Each shoulder of a serving robot needs a cover over its bolted joint, and one design must serve left and right, turned half round. Take the arm's axis at shoulder height as the datum. The body's side lies 34 mm inward, and nothing may reach further than 83 mm outward. Inside are a 50 mm square block, a 66 mm flange and a cable 37 mm up. A 65 mm round arm cover comes up from below and ends 35 mm under the datum. Rubber-faced M4 posts end 42 mm to front and back, 5 mm up, at 10 mm inward and 14 mm outward. It takes only knocks and wiping. 400 a year.

At 400 a year a small hollow cap with one open side justifies a simple mould. It is ABS with an even 2.5 mm wall and 1 degree of draft toward the open side, which faces the body and stops 1 mm short of it.

From the front it is a D, 88 mm wide and about 105 mm high at the mouth. It is 90 mm deep at the mouth, so its inner faces just meet the rubber on the posts. The outer edges are rounded at 12 mm against knocks.

Below, a slot with a 33 mm radius clears the arm cover by 0.5 mm. It widens toward the mouth, so the same core forms it without a slide. The cap's lower edge hangs 17 mm below the arm cover's top in front and behind, and about 7 mm on the outer side, where the D curves up, and so hides it.

The 4.5 mm screw holes are drilled afterwards in a jig, two in front and two behind, so the cap fits either shoulder.

The model, in CadQuery:

```python
"""Shoulder cap. Drilled in both walls, so that it fits either shoulder."""

import math
import cadquery as cq

CLEAR = {3: 3.4, 4: 4.5, 5: 5.5, 6: 6.6, 8: 9}  # clearance holes, ISO 273
ARM_X = 202
MOULD_WALL, MOULD_DRAFT = 2.5, 1
CAP_IN, CAP_OUT, CAP_H, CAP_DEPTH, CAP_EDGE = 169, 257, 104, 90, 12
SLEEVE_D = 65
CAP_SCREWS = [(-10, 5), (14, 5)]  # from the shoulder's middle, in the cap's front and back


def cap_body(wall=0):
    """The left shoulder cap, or the room in it; it opens toward the torso with draft, and its origin is on the arm's axis."""
    mouth, lean = CAP_IN - ARM_X, math.radians(MOULD_DRAFT)
    r, centre = CAP_H / 2 - wall, CAP_OUT - ARM_X - CAP_H / 2
    crown = (centre + r * math.sin(lean), r * math.cos(lean))
    rim = crown[1] + (crown[0] - mouth) * math.tan(lean)
    side = CAP_DEPTH / 2 - wall
    narrow = side - CAP_H * math.tan(lean)
    wedge = (
        cq.Workplane("XY")
        .polyline([(mouth, -side), (mouth + CAP_H, -narrow), (mouth + CAP_H, narrow), (mouth, side)])
        .close()
        .extrude(CAP_H, both=True)
    )
    return (
        cq.Workplane("XZ")
        .moveTo(*crown)
        .lineTo(mouth, rim)
        .lineTo(mouth, -rim)
        .lineTo(crown[0], -crown[1])
        .threePointArc((centre + r, 0), crown)
        .close()
        .extrude(CAP_DEPTH, both=True)
        .intersect(wedge)
        .edges()
        .filter(lambda e: abs(e.Center().y) > CAP_DEPTH / 4 and e.Center().x > mouth + 1)
        .fillet(CAP_EDGE - wall)
    )


def cap_slot():
    """The way for the upper arm, which widens toward the cap's mouth."""
    r, angle = SLEEVE_D / 2 + 0.5, math.radians(90 - 3 * MOULD_DRAFT)
    x, y = r * math.cos(angle), r * math.sin(angle)
    end_x, end_y = x - CAP_H * math.sin(angle), y + CAP_H * math.cos(angle)
    return (
        cq.Workplane("XY")
        .moveTo(x, -y)
        .threePointArc((r, 0), (x, y))
        .lineTo(end_x, end_y)
        .lineTo(end_x, -end_y)
        .close()
    )


def moulded_cap():
    return cap_body().cut(cap_body(MOULD_WALL)).cut(cap_slot().extrude(-CAP_H))


screws = (
    cq.Workplane("XZ")
    .pushPoints(CAP_SCREWS)
    .circle(CLEAR[4] / 2)
    .extrude(CAP_DEPTH / 2, both=True)
)

result = moulded_cap().cut(screws)
```
